Design the removable cover for an opening in a small boat's foredeck, through which one cable also leaves the hull. From the opening's centre, on the deck's surface, the opening is 74 mm wide and 166 mm long, with 90° pointed ends. Two turn buttons stand 52.5 mm to either side, level with the centre. Their feet begin 48.4 mm out, and their noses reach in to 41.5 mm with their undersides 4 mm above the deck. A foam gasket 4 mm wide and 3 mm thick follows the cover's edge; it wants a height of 2 mm when shut and then pushes up with 53 N in all. An M16 cable gland sits on the centreline, 42 mm aft. A tube sleeve crosses 93.5 mm aft, and the cover must lift straight up past it. It meets rain and spray, and five are made a year.

The buttons hold only the middle, while the gasket lifts the whole edge. As a bare 3.5 mm PETG plate, 94 mm wide, each half would bend up more than 4 mm at its end, and the gasket has only 1 mm of squeeze. A lip 1.6 mm thick and 30 mm deep raises the section's stiffness some eighty times and brings that to about 0.05 mm. The lip follows the opening with 0.5 mm of play, so it also locates the cover.

The plate is 186 by 94 mm with round ends and lies 0.5 mm above the deck. A groove 1.5 mm deep and 4.8 mm wide gives the gasket its 2 mm height. A notch in each long edge takes a fingernail. The gland has a 16.3 mm hole.

I print it with its top face on the bed and the lip upward, so the lip needs no support.

The model, in CadQuery:

```python
"""Starboard fore hatch.

The origin is on the plate's underside, 0.5 mm above the deck at the opening's centre; y runs forward and z up.
"""

import math
import cadquery as cq

HATCH_W, HATCH_T, HATCH_GAP = 94, 3.5, 0.5
FORE_HATCH_L = 186
OPENING_W = 74
LIP_T, LIP_H, LIP_PLAY = 1.6, 30, 0.5  # the beam that carries the buttons' force to the hatch's ends
FOAM_GAP = 2
GASKET_IN, GASKET_W, GASKET_PLAY = 3.5, 4, 0.4  # from the hatch's edge, in a groove; extra-soft EPDM sponge (ASTM D1056 2A0, 30 kPa at most) puts 27 N on a button
NAIL_NOTCH, NAIL_NOTCH_Y = 14, 24
FORE_GLAND_Y, VIDEO_Y = -42, 32  # from the fore hatch's middle
CAMERA_Y = 62
CAMERA_STUD = (8, 12)
GLAND_HOLE = 16.3


def bore(y, d):
    """A cutter through the plate, on its centreline."""
    return cq.Workplane("XY").moveTo(0, y).circle(d / 2).extrude(HATCH_T)


def opening(length, inset=0.0):
    """Corners of a hatch opening. Its gabled ends print without support."""
    half, straight = OPENING_W / 2 - inset, (length - HATCH_W) / 2
    tip = straight + OPENING_W / 2 - inset * math.sqrt(2)
    return [(half, half - tip), (half, tip - half), (0, tip), (-half, tip - half), (-half, half - tip), (0, -tip)]


def gasket_groove(length, play=0.0):
    outer, inner = 2 * (GASKET_IN - play), 2 * (GASKET_IN + GASKET_W + play)
    return (
        cq.Workplane("XY")
        .slot2D(length - outer, HATCH_W - outer, 90)
        .slot2D(length - inner, HATCH_W - inner, 90)
        .extrude(FOAM_GAP - HATCH_GAP)
    )


def hatch_blank(length):
    plate = cq.Workplane("XY").slot2D(length, HATCH_W, 90).extrude(HATCH_T)
    # a fingernail lifts the hatch here, and the groove drains
    notch_x, notch_y = (HATCH_W - GASKET_IN) / 2, NAIL_NOTCH_Y + NAIL_NOTCH / 2
    notches = (
        cq.Workplane("XY")
        .pushPoints([(-notch_x, notch_y), (notch_x, notch_y)])
        .rect(GASKET_IN, NAIL_NOTCH)
        .extrude(FOAM_GAP - HATCH_GAP)
    )
    lip = (
        cq.Workplane("XY")
        .polyline(opening(length, LIP_PLAY)).close()
        .polyline(opening(length, LIP_PLAY + LIP_T)).close()
        .extrude(-LIP_H)
    )
    return plate.cut(gasket_groove(length, GASKET_PLAY)).cut(notches).union(lip)


video = False

result = hatch_blank(FORE_HATCH_L).cut(bore(FORE_GLAND_Y, GLAND_HOLE))
if video:
    result = result.cut(bore(VIDEO_Y, 6.6))  # SMA bulkhead socket
    result = result.cut(bore(CAMERA_Y, CAMERA_STUD[0] + 0.4))
```
